A ring gear sits on a hollow shaft against a collar. Something must hold it there from the other side, and the nearest fixed face is the inner ring of a ball bearing.

Taking the housing's middle as zero, the gear's hub ends at -5.5 and the bearing's face stands at -33. Between them the shaft measures 51.9 mm, dropping to 50 near the bearing. The bearing's inner ring is 59.6 mm across at its face; the cage and outer ring beyond it must not be touched. The hub's face is 70 mm across, with a 0.8 mm chamfer at its 52 mm bore and a keyway 16 mm wide and 4.3 mm deep from that bore.

The gear's own thrust goes into the collar. This part takes the force when the bearing is pressed home, and any push from the machine's shaft; allow 3 kN. It runs in oil at 200 rpm. Quantity: 4,000 a year.

A plain ring fills the gap. Its length, 33 - 5.5 = 27.5 mm, sets where the bearing stops, so both ends are ground, which also makes them parallel.

The bore is 52.1 mm and slides over the 51.9 mm shaft by hand. The outside is 59 mm, just inside the bearing's 59.6 mm inner ring, so the ring can't rub on the cage. With 0.5 mm chamfers, the hub's own and its keyway, about 350 mm² of face remains. 3 kN on that is 9 MPa, far below what C45 bears.

It is turned from tube, since a bar would lose most of its metal as chips. Tumbling takes off the burrs, which would otherwise end up in the oil or under a ground face.

CAD program (CadQuery, mm):

```python
"""Gear spacer. Between the near output bearing and the ring gear, which it holds against the shaft's collar.

z = 0 is its end at the bearing, 33 mm from the housing's middle; z runs toward the gear.
"""

import cadquery as cq

OUTPUT_BEARING_Y = 33
RING_SEAT_D = 52
RING_HUB_Y = (-5.5, 23.5)


def ring(bore, d, length, edge=0.3):
    """A plain ring on z = 0 with its four edges broken."""
    return cq.Workplane("XY").circle(d / 2).circle(bore / 2).extrude(length).faces("|Z").edges().chamfer(edge)


GEAR_SPACER_L = OUTPUT_BEARING_Y + RING_HUB_Y[0]

result = ring(RING_SEAT_D + 0.1, 59, GEAR_SPACER_L, 0.5)
```
